We need 40,000 pivot pins a year for the front arms of a small folding drone, used outdoors.

Take z = 0 at the top of the arm's hub. The hub is 12.6 mm deep with a 2.6 mm bore in its 1 mm floor, and turns 116° on the pin. Above it a fixed plastic retainer has a 2.47 mm bore up to z 2.25; the pin is pressed in there and secured by a DIN 6799 clip, size 1.9, 0.5 mm thick. Below the hub a round cup, 8.6 mm across and 1.4 mm deep, leaves room for the pin's end.

A spring inside the hub pushes hub and retainer apart with 36 N, and with 60 N in mid-fold. The pin holds them together. In flight the rotor tries to tip the hub with 142 N mm; the hub has to stay flat on the pin with only the 36 N to seat it.

Tipping sets the head. To hold 142 N mm with 36 N the hub needs a seat of at least 3.9 mm radius, so I make the head 8.4 mm across, which still enters the cup. It is 0.9 mm thick.

The shank is 2.5 mm: free in the hub, 0.03 mm tight in the retainer. The groove is 1.9 mm in diameter and 0.55 mm wide, and 0.85 mm of pin stands beyond it. At the groove the spring's 60 N is only 21 MPa.

Turned from 8.4 mm bar, the pin would lose about 86 % of the metal as chips. Heading it from wire wastes almost none and suits 40,000 a year; only the groove is turned. Stainless steel 420 resists damp and can be hardened, so the plastic hub doesn't wear it. Chamfers of 0.3 mm at the tip help it into the press fit.

The part in FreeCAD (millimetres):

```python
"""Front pin."""

import FreeCAD as App
import Part
from FreeCAD import Vector

HUB_H = 12.6
PIN_D = 2.5
PIN_END = 0.8
PIN_HEAD_D = 8.4
PIN_HEAD_H = 0.9
CLIP_GROOVE_D, CLIP_GROOVE_W, CLIP_T = 1.9, 0.55, 0.5  # DIN 6799 - 1.9
FRONT_CLIP_Z = 2.25
clip = FRONT_CLIP_Z

r, groove, end = PIN_D / 2, CLIP_GROOVE_D / 2, clip + CLIP_GROOVE_W + PIN_END
points = [
    (0, -HUB_H - PIN_HEAD_H),
    (PIN_HEAD_D / 2 - 0.3, -HUB_H - PIN_HEAD_H),
    (PIN_HEAD_D / 2, 0.3 - HUB_H - PIN_HEAD_H),
    (PIN_HEAD_D / 2, -HUB_H),
    (r, -HUB_H),
    (r, clip + CLIP_T - CLIP_GROOVE_W),
    (groove, clip + CLIP_T - CLIP_GROOVE_W),
    (groove, clip + CLIP_T),
    (r, clip + CLIP_T),
    (r, end - 0.3),
    (r - 0.3, end),
    (0, end),
]
profile = Part.makePolygon([Vector(x, 0, z) for x, z in points + points[:1]])
pin = Part.Face(profile).revolve(Vector(0, 0, 0), Vector(0, 0, 1), 360)

result = pin
Part.show(result)
```
